- Covers the pilot valve, switches and wiring on top of a vacuum valve. Datum: the shoulder of the cylinder below, 82 mm across; heights upward, x, y from its axis.
- A lip 77.5 mm across and 3 mm high stands on the shoulder and centres the part.
- Two brass standoffs at (0, ±34) end at 33.0 mm height, with M3 threads. They carry the part; fixing is from above.
- A socket panel, 29.5 mm wide, stands with its outer face at x = −33 and its top at 32 mm. The socket must stay reachable from outside.
- Moving and fixed parts inside reach 33.5 mm height.
- Spent air must get out.
- Up to 80 °C; taken off for baking and service.
- 1,500 a year, so a simple tool.

80 °C is near the limit for ABS, so that needs testing, but the cap has no load but handling, and one moulding gives a clean cover with no finishing. The tool has a cavity, a core and a single slide.

The cap is 82 mm across at the foot and 36 mm high, with 2 mm walls and 0.75° of draft. It hangs on the standoffs through two pads 3.3 mm thick, with countersunk holes for M3 screws. The rim then stays 0.3 mm above the shoulder, so the screws never strain the wall. The roof's inside is 34.3 mm up, 0.8 mm over the highest part.

A notch 31 mm wide at the foot leaves 0.75 mm on each side of the socket panel there, and about 0.5 mm at the panel's top. It widens outward by 0.5°, so the slide pulls free. Thin cheeks, 1.1 mm at the foot, close the gap between the wall and the panel. Spent air leaves round the panel, so no separate vent is needed.

The part in build123d (millimetres):

```python
"""Cap. Its rim is at z = 0, 0.3 mm above the cylinder's shoulder.

BODY_TOP, CYLINDER_Z, CAP_Z and DECK_Z are heights from the valve's lower flange.
"""

from math import cos, radians, sin, sqrt, tan
from build123d import *

CLEAR = {2: 2.2, 2.5: 2.9, 3: 3.4, 4: 4.5}
SCREW = 3
SUNK_HEAD = 6.72
BODY_TOP = 109
SEAM = 0.2  # gap between the valve's body and the cylinder
CYLINDER_Z = BODY_TOP + SEAM
RING_D = 82
RING_H = 25
CYLINDER_H = 28
CAP_H, CAP_WALL, CAP_ROUND, DRAFT = 36, 2, 1.5, 0.75
CAP_GAP = 0.3  # under the rim, so that the cap seats on its standoffs
CAP_Z, DECK_Z = CYLINDER_Z + RING_H + CAP_GAP, CYLINDER_Z + CYLINDER_H
CAP_TOP_D = RING_D - 2 * CAP_H * tan(radians(DRAFT))
NOTCH_W, CHEEK_X, CHEEK_LOW, CHEEK_T, RIB_DRAFT = 31, -31, 3.5, 1.1, 0.5
NOTCH_X, NOTCH_H = CHEEK_X + CAP_WALL, CAP_H - CAP_WALL
STANDOFF_L, STANDOFF_R, STANDOFF_ANGLES, PAD_D = 30, 34, (90, 270), 6.5  # the cap's fixing
PAD_T = CAP_Z + CAP_H - DECK_Z - STANDOFF_L


def polar(radius, angles):
    return [(radius * cos(radians(a)), radius * sin(radians(a))) for a in angles]


STANDOFFS = polar(STANDOFF_R, STANDOFF_ANGLES)


def half(*outline):
    """The half section of a round piece, from (diameter, height) corners."""
    with BuildSketch(Plane.XZ, mode=Mode.PRIVATE) as section:
        with BuildLine():
            Polyline([(d / 2, z) for d, z in outline], close=True)
        make_face()
    return section.sketch


def rims(part, d, z):
    return part.edges().filter_by(GeomType.CIRCLE).filter_by(lambda e: abs(e.radius - d / 2) + abs(e.arc_center.Z - z) < 0.01)


def make_cap_outside():
    brow = sqrt(CAP_TOP_D**2 - NOTCH_W**2) / 2
    with BuildPart() as outside:
        revolve(half((0, 0), (RING_D, 0), (CAP_TOP_D, CAP_H), (0, CAP_H)))
        fillet(rims(outside, CAP_TOP_D, CAP_H), CAP_ROUND)
        split(bisect_by=Plane((-brow, 0, CAP_H), z_dir=(1, 0, -tan(radians(2 * DRAFT)))))  # flat across the notch
        with Locations((0, 0, CAP_H)), Locations(*STANDOFFS):
            CounterSinkHole(CLEAR[SCREW] / 2, SUNK_HEAD / 2, PAD_T, 90)
    return outside.part


def make_cap_room():
    inner_d, roof_d, roof = RING_D - 2 * CAP_WALL, CAP_TOP_D - 2 * CAP_WALL, CAP_H - CAP_WALL
    with BuildPart() as room:
        revolve(half((0, 0), (inner_d, 0), (roof_d, roof), (0, roof)))
        with BuildSketch(Plane.XY.offset(CAP_H - PAD_T)), Locations(*STANDOFFS):
            Circle(PAD_D / 2)
        extrude(amount=PAD_T, mode=Mode.SUBTRACT)
        with BuildSketch(Plane((CHEEK_X, 0, CHEEK_LOW))):  # cheeks close the notch beside the socket panel
            Rectangle(RING_D / 4, NOTCH_W + 2 * CHEEK_T, align=(Align.MAX, Align.CENTER))
        extrude(amount=CAP_H, taper=-RIB_DRAFT, mode=Mode.SUBTRACT)
        fillet(room.edges().group_by(Axis.Z)[-1], CAP_WALL / 4)
    return room.part


def make_cap_notch():
    """The socket's window, which widens outward."""
    with BuildPart() as notch:
        with BuildSketch(Plane.YZ.offset(NOTCH_X)):
            Trapezoid(NOTCH_W, NOTCH_H, 90 - RIB_DRAFT, align=(Align.CENTER, Align.MIN))
        extrude(amount=-RING_D / 4, taper=-RIB_DRAFT)
    return notch.part


outside, room, notch = make_cap_outside(), make_cap_room(), make_cap_notch()
with BuildPart() as cap:
    add(outside)
    add(room, mode=Mode.SUBTRACT)
    add(notch, mode=Mode.SUBTRACT)

result = cap.part
```
